When a seated user straightens the legs against a load, the body lifts off the seat. This handle, on the user's left, lets the hand hold it down.

- Datum: the centre of the bench's beam, which falls 8.5° to the rear. Directions are along the beam, up from it, and out to the side.
- It is joined to a steel plate, 104 × 44 × 6 mm, whose upright outer face is 41 mm out from the datum.
- The hand's centre belongs 250 to 280 mm out, 250 to 310 mm ahead and 20 to 60 mm up, with the grip within 5° of level.
- A rubber grip, 157 mm long and 32 mm across, with a 10 mm ring and an end cap 15 mm deep, slides onto a round 25 mm end.
- The seat's side is 224 mm out beside the grip's front end and nearer the beam behind it. Fingers need 25 mm.
- Pull: 400 N upward at the hand. Sweat.
- 2,000 a year.

The grip sets the diameter, so the handle is one 25 mm tube, draw-bent and powder-coated. The pull acts 225 mm out from the plate and about 280 mm ahead of it, so the root is bent and twisted at once: 88 MPa and 55 MPa, together about 129 MPa. A 3 mm wall in S355 leaves a good reserve against hard jerks.

The tube runs straight out to 266 mm, which leaves about 26 mm for the fingers at the grip's front end. It then turns 90° forward, climbing 18° from the beam's line. A second bend of 24° brings the last part to within 3° of level.

Both bends use one 50 mm radius, twice the diameter, so one former does the job and the wall does not wrinkle. The last straight is about 205 mm long. Ring, grip and cap need 182 mm, so none of them sits on a bend. The straight between the bends, about 107 mm, gives the bender's clamp its hold.

The model, in FreeCAD:

```python
"""Left handle."""

from math import cos, radians, sin, tan
import FreeCAD as App
import Part
from FreeCAD import Vector

WIDE = 70
HEAVY_WALL = 3  # of the handle's tube
THICK = 6
HANDLE_D = 25
HANDLE_R = 50
HANDLE_X = 266
HANDLE_RISE, HANDLE_UP, HANDLE_KINK, HANDLE_L = 168, 18, 24, 216


def polar(r, angle):
    return r * cos(radians(angle)), r * sin(radians(angle))


def handle_path(side):
    """Corners of a seat handle's centre line, about the middle of the beam."""
    bend = Vector(side * HANDLE_X, 0, 0)
    kink = bend + Vector(0, *polar(HANDLE_RISE, 180 - HANDLE_UP))
    return [Vector(side * (WIDE / 2 + THICK), 0, 0), bend, kink, kink + Vector(0, *polar(HANDLE_L, 180 - HANDLE_UP + HANDLE_KINK))]


def rounded_path(points, radius):
    """Wire through the points, with an arc at each inner corner."""
    edges = []
    start = points[0]
    for before, corner, after in zip(points, points[1:], points[2:]):
        into = (corner - before).normalize()
        out = (after - corner).normalize()
        half = into.getAngle(out) / 2
        reach = radius * tan(half)
        arc_start, arc_end = corner - into * reach, corner + out * reach
        arc_middle = corner + (out - into).normalize() * (radius / cos(half) - radius)
        edges.append(Part.LineSegment(start, arc_start).toShape())
        edges.append(Part.Arc(arc_start, arc_middle, arc_end).toShape())
        start = arc_end
    edges.append(Part.LineSegment(start, points[-1]).toShape())
    return Part.Wire(edges)


def rod(path, start, radius):
    """Solid round bar along a path that sets off along X."""
    profile = Part.Wire([Part.makeCircle(radius, start, Vector(1, 0, 0))])
    return path.makePipeShell([profile], True, False)


corners = handle_path(1)
path = rounded_path(corners, HANDLE_R)

outside = rod(path, corners[0], HANDLE_D / 2)
bore = rod(path, corners[0], HANDLE_D / 2 - HEAVY_WALL)
result = outside.cut(bore)
Part.show(result)
```
